Two flat legs, 3 mm thick and side by side in one upright plane, have to be held under a drone's body plate. Design the piece that joins them to it; 1,200 a year.

Datum: the line where the legs' inner face meets the plate's underside, at the craft's middle; x runs across, and "in" means toward the craft's centre.

The plate offers M3 threads at x = ±9 and ±28, 9 mm in, and at ±42, 23 mm in. Heads of other M3 screws, 5.7 mm across, stand under the plate at ±15.25, 18.25 mm in, and must stay free. The legs take M3 screws at x = ±11 and ±36, 24 mm below the plate.

In a hard landing each leg pulls down at x = ±11 with 350 N, while its foot, 124.5 mm below the plate, drags with 38 N. A payload hangs further in; keep within 35 mm.

Two faces at right angles, one under the plate and one behind the legs: that is a stock angle. I take 30 × 30 × 4 mm in 6061-T6, sawn to 94 mm, drilled in a jig, tumbled and anodised.

The legs' pull gives 2 × 350 × 10.5 = 7,350 N mm at the row of four screws nearest the heel, and the dragging feet add 2 × 38 × 124.5 = 9,460 N mm. There (94 − 4 × 3.4) × 4² / 6 = 214 mm³ is left, so the stress is 79 MPa against a yield of 276 MPa.

The upper flange uses all six threads. The outer two, 23 mm in, keep its toe against the plate when the feet drag outward. Two holes of 6.5 mm let the other screws' heads through. All screw holes are 3.4 mm, which allows for the spread between two drilled rows. The flange ends 30 mm in, clear of the payload.

The part in build123d (millimetres):

```python
"""Leg bracket. Angle with its heel on the x axis: one flange, along z, lies under the bottom plate, the other, along y, behind the legs"""

from build123d import *

UP = (Align.CENTER, Align.CENTER, Align.MIN)
SIDES = (-1, 1)
PLATE = 3
TUBE = 25
INNER = TUBE / 2  # the body plate's upper face, below the level that LEG_SCREW_Z is counted from
OUTER = INNER + PLATE
WAIST_POST_X = 42
CORNER_POST_Y = 62
LEG_Y = 85
LEG_HIP = 47
LEG_SCREW_XS, LEG_SCREW_Z, LEG_HOLE = (11, 36), -39.5, 3.4
BRACKET_L, BRACKET_W, BRACKET_H, BRACKET_T = 2 * LEG_HIP, 30, 30, 4
BRACKET_SCREW_XS, BRACKET_SCREW_IN = (9, 28), 9  # the row at the heel; WAIST_POST_X and CORNER_POST_Y place the two screws at the toe
HEAD_ROOM = 6.5  # hole round the head of an M3 screw
STACK_Y, STACK_HOLES = 82, 30.5
BRACKET_XS = [s * x for s in SIDES for x in BRACKET_SCREW_XS]
BRACKET_HOLES = [  # x, from the heel, diameter
    *[(x, BRACKET_SCREW_IN, LEG_HOLE) for x in BRACKET_XS], *[(s * WAIST_POST_X, LEG_Y - CORNER_POST_Y, LEG_HOLE) for s in SIDES],
    *[(s * STACK_HOLES / 2, LEG_Y - STACK_Y + STACK_HOLES / 2, HEAD_ROOM) for s in SIDES]]
LEG_XS = [s * x for s in SIDES for x in LEG_SCREW_XS]

with BuildPart() as bracket:
    with BuildSketch(Plane.YZ):
        Polygon((0, 0), (BRACKET_H, 0), (BRACKET_H, BRACKET_T), (BRACKET_T, BRACKET_T), (BRACKET_T, BRACKET_W), (0, BRACKET_W), align=None)
    extrude(amount=BRACKET_L / 2, both=True)
    with Locations(*[(x, -LEG_SCREW_Z - OUTER) for x in LEG_XS]):
        Cylinder(LEG_HOLE / 2, BRACKET_T, align=UP, mode=Mode.SUBTRACT)
    for x, z, d in BRACKET_HOLES:
        with Locations((x, 0, z)):
            Cylinder(d / 2, 2 * BRACKET_T, rotation=(90, 0, 0), mode=Mode.SUBTRACT)

result = bracket.part
```
